- Interlock on a switch's door: at ON it hooks behind a horn on the handle's arm, until someone turns a slotted stud.
- Datum: stud axis; x right, z up, y back from the catch's front face, which runs 0.4 mm behind the door sheet.
- Stud: 8 mm round with flats 6.2 apart; it turns the catch 10°, left side down.
- Horn at ON: z 20.7 to 23.0. Its inner edge has a 58 mm radius about x -53, y 83.1; the catch meets it near x -47.
- The door's latch has 1.2 mm of play and must not be loaded first.
- A fixed edge at z 9, x -30 to 54, stops the catch both ways.
- A spring pulls down from x 39, z -10.5, y 6.7 with 7 N.
- Room: latch above z 27.6, shield behind y 48.
- The door may be shut while the switch is ON.
- Indoors; 2,000 a year.

Two positions, 10° apart, set this shape. At rest the barb stands behind the horn and reaches z 25, so it covers the horn's full thickness. Turned 10°, the barb drops to about z 16.6 and clears the horn by 4 mm.

The barb's front edge lies at y 25.9. The horn's edge is curved, so the play is about 0.3 mm. That is less than the latch's 1.2 mm, so a pull on the door lands on the catch and leaves the latch free to spring back.

The barb's back slopes. If the door is shut at ON, the horn pushes the catch down and lets it snap in.

The upper edge does the stopping. Its left part lies flat on the stop at rest; its right part slopes away, and its end arrives there after 10°. The spring's tab leans away from the pull, so the hook cannot slide off.

One blank of 2.28 mm S355 is laser-cut, bent at 3.5 mm inside radius and zinc plated.

The model, in OpenSCAD:

```openscad
// Door catch.

$fn = 96;

SHEET = 1.52;
PLATE = 2.28;
PLATE_RADIUS = 3.5;
PLAY = 0.2;
CATCH_SWING = 10;
CATCH_STOP = 9;
CATCH_REACH = 48;
CATCH_SPRING = [39, -10.5];  // the spring's upper end
CATCH_PLAY = 0.8;
RELEASE_D = 8;
RELEASE_FLATS = 6.2;
CATCH_Y = SHEET + 2 * PLAY;  // the length of the release stud's neck
HOOK_RISE = 5.6;
PIVOT_Y = 85;
HORN = [58, 70];
eps = 0.01;

function unit(v) = v / norm(v);
function xy(c) = [c[0], c[1]];
function right(v) = [v[1], -v[0]];

// The arc that rounds corner p between its neighbours a and b.
function corner_arc(a, p, b, r) =
    let (
        u = unit(a - p),
        v = unit(b - p),
        half = acos(u * v) / 2,
        centre = p + unit(u + v) * r / sin(half),
        start = p + u * r / tan(half) - centre,
        from = atan2(start[1], start[0]),
        sweep = (180 - 2 * half) * sign(cross(p - a, b - p)),
        steps = max(2, ceil($fn * abs(sweep) / 360))
    )
    [for (i = [0:steps])
        centre + r * [cos(from + sweep * i / steps), sin(from + sweep * i / steps)]];

// A closed outline; a corner is [x, y], or [x, y, radius].
module outline(corners) {
    n = len(corners);
    polygon([for (i = [0:n - 1])
        each len(corners[i]) < 3
            ? [corners[i]]
            : corner_arc(xy(corners[(i + n - 1) % n]), xy(corners[i]),
                         xy(corners[(i + 1) % n]), corners[i][2])]);
}

// Sheet with one bend, in profile: path is its middle line, radius the inside one.
module fold(path, t, radius) {
    a = right(unit(path[1] - path[0]));
    b = right(unit(path[2] - path[1]));
    miter = (a + b) * t / 2 / (1 + a * b);
    left_turn = cross(a, b) > 0;
    p = path[1] + miter;
    q = path[1] - miter;
    outline([
        path[0] + a * t / 2,
        [p[0], p[1], radius + (left_turn ? t : 0)],
        path[2] + b * t / 2,
        path[2] - b * t / 2,
        [q[0], q[1], radius + (left_turn ? 0 : t)],
        path[0] - a * t / 2
    ]);
}

// A narrow tab that leans away from a spring's pull along x; the plate lies towards y.
module spring_tab(root, radius) {
    knee = 3.3;
    linear_extrude(4, center = true)
        fold([[knee + root, HOOK_RISE], [knee, HOOK_RISE], [1, -7.5]], PLATE, radius);
}

module double_d(d, flats) {
    intersection() {
        circle(d = d);
        square([flats, d + 1], center = true);
    }
}

x = CATCH_SPRING[0];
z = CATCH_SPRING[1];
hook = PLATE / 2 - CATCH_REACH;
barb = PIVOT_Y - HORN[0] - CATCH_Y + CATCH_PLAY;
tail = (CATCH_STOP - (x + 6) * sin(CATCH_SWING)) / cos(CATCH_SWING);

module catch() {
    translate([0, PLATE, 0])
        rotate([90, 0, 0])
            linear_extrude(PLATE)
                difference() {
                    outline([
                        [-12, CATCH_STOP], [0, 8], [x + 6, tail], [x + 6, -8],
                        [x - 6, -8, 3], [10, -36, 10], [-12, -36, 10],
                        [-30, -15, 5], [-36, -15], [-36, CATCH_STOP]
                    ]);
                    double_d(RELEASE_D + PLAY, RELEASE_FLATS + PLAY);
                }

    translate([0, 0, -15])
        linear_extrude(15 + CATCH_STOP)
            fold([[-36 + eps, PLATE / 2], [hook, PLATE / 2], [hook, 15 + eps]],
                 PLATE, PLATE_RADIUS);

    translate([-CATCH_REACH, 0, 0])
        rotate([90, 0, 90])
            linear_extrude(PLATE)
                outline([
                    [15, -15], [24, -15, 6], [41, 11, 2], [barb + 3, 25, 1],
                    [barb, 25, 1], [barb, CATCH_STOP, 2], [15, CATCH_STOP]
                ]);

    translate([x, PLATE / 2 + HOOK_RISE, z])
        rotate([180, 90, 0])
            spring_tab(-9, PLATE_RADIUS);
}

catch();
```
